- Spur gear at either end of a three-gear train in a robot's wrist. The train must turn a tool axis with little lash.
- It meshes with an idler of module 1.5 and 44 teeth, 12 wide, at 49.5 between centres.
- z runs along the shaft. The shaft is Ø12.02 from z 58 to 78, for a press fit, with a key 4 wide; the idler's teeth lie at z 66 to 78.
- At z 58 the gear meets the inner ring of a 6202 bearing. Round it, a circlip leaves 26 free across its eyes, and the housing rises to z 61.5.
- Torque 5 N m at peak, reversing, about 2,500 rpm, in grease.
- Two a robot, 400 a year.

The centre distance leaves 2 × 49.5 / 1.5 − 44 = 22 teeth, so the pitch circle is 33 and the outside 36.

Load is light: 5 N m / 16.5 mm = 303 N, and about 303 / (12 × 1.5 × 0.33) = 51 MPa at the tooth's root. Wear and lash matter more over years of reversing. The gear is therefore 16MnCr5, turned, hobbed and carburised, with its bore and flanks ground afterwards. Each tooth is thinned by 0.02 of the module, 0.03 mm, which leaves just enough play to run.

- The teeth are 12 wide, the same as the idler's.
- A hub of Ø21, 8 long, reaches down to the bearing's inner ring. It passes inside the circlip's eyes and holds the teeth 4.5 above the housing.
- The keyway runs right through, so it can be broached; 2.8 mm of hub remains over it.
- The bore is Ø12, 0.02 under the shaft. This press alone keeps the gear from creeping off the shaft's end; straight teeth give no end thrust.

The model, in CadQuery:

```python
"""Side gear."""

import math
import cadquery as cq

LEAD_IN = 0.5
BACKLASH = 0.02
KEY_WIDTH, KEY_HEIGHT, KEY_SUNK = 4, 4, 2.5
MODULE, TEETH = 1.5, 22
GEAR_START, GEAR_END = 66, 78
HUB_START = 58
HUB_D = 21
TIP_D = 36
BORE_D = 12


def keyway_top(d, height, sunk):
    return d / 2 + height - sunk + 0.2


def tooth_gap(module, teeth, thinning=BACKLASH):
    """One flank of the gap that lies on +x, from the root to past the tip: a 20 degree involute."""
    pitch, base = module * teeth / 2, module * teeth / 2 * math.cos(math.radians(20))

    def involute(r):
        angle = math.acos(min(1, base / r))
        return math.tan(angle) - angle

    radii = [pitch + module * k for k in (-1.25, -0.65, -0.2, 0.25, 0.7, 1.15)]
    angles = [module * (math.pi / 2 + thinning) / (2 * pitch) - involute(pitch) + involute(r) for r in radii]
    return [(r * math.cos(a), r * math.sin(a)) for r, a in zip(radii, angles)]


hub, tip, bore = HUB_D / 2, TIP_D / 2, BORE_D / 2

# turned blank, (radius, z), with a chamfer on each square corner that stands out
piece = (
    cq.Workplane("XZ")
    .polyline([
        (bore + LEAD_IN, HUB_START),
        (hub - LEAD_IN, HUB_START),
        (hub, HUB_START + LEAD_IN),
        (hub, GEAR_START),
        (tip - LEAD_IN, GEAR_START),
        (tip, GEAR_START + LEAD_IN),
        (tip, GEAR_END - LEAD_IN),
        (tip - LEAD_IN, GEAR_END),
        (bore + LEAD_IN, GEAR_END),
        (bore, GEAR_END - LEAD_IN),
        (bore, HUB_START + LEAD_IN),
    ])
    .close()
    .revolve(360, (0, 0), (0, 1))
)

# tooth gaps
flank = tooth_gap(MODULE, TEETH)
mirrored = [(x, -y) for x, y in reversed(flank)]
cutter = (
    cq.Workplane("XY", origin=(0, 0, GEAR_START))
    .moveTo(*flank[0])
    .spline(flank[1:], includeCurrent=True)
    .lineTo(*mirrored[0])
    .spline(mirrored[1:], includeCurrent=True)
    .close()
    .extrude(GEAR_END - GEAR_START)
)
for k in range(TEETH):
    piece = piece.cut(cutter.rotate((0, 0, 0), (0, 0, 1), (k + 0.5) * 360 / TEETH))

# hub keyway
keyway = (
    cq.Workplane("XY", origin=(0, 0, HUB_START))
    .box(keyway_top(BORE_D, KEY_HEIGHT, KEY_SUNK), KEY_WIDTH, GEAR_END - HUB_START, centered=(False, True, False))
)
result = piece.cut(keyway)
```
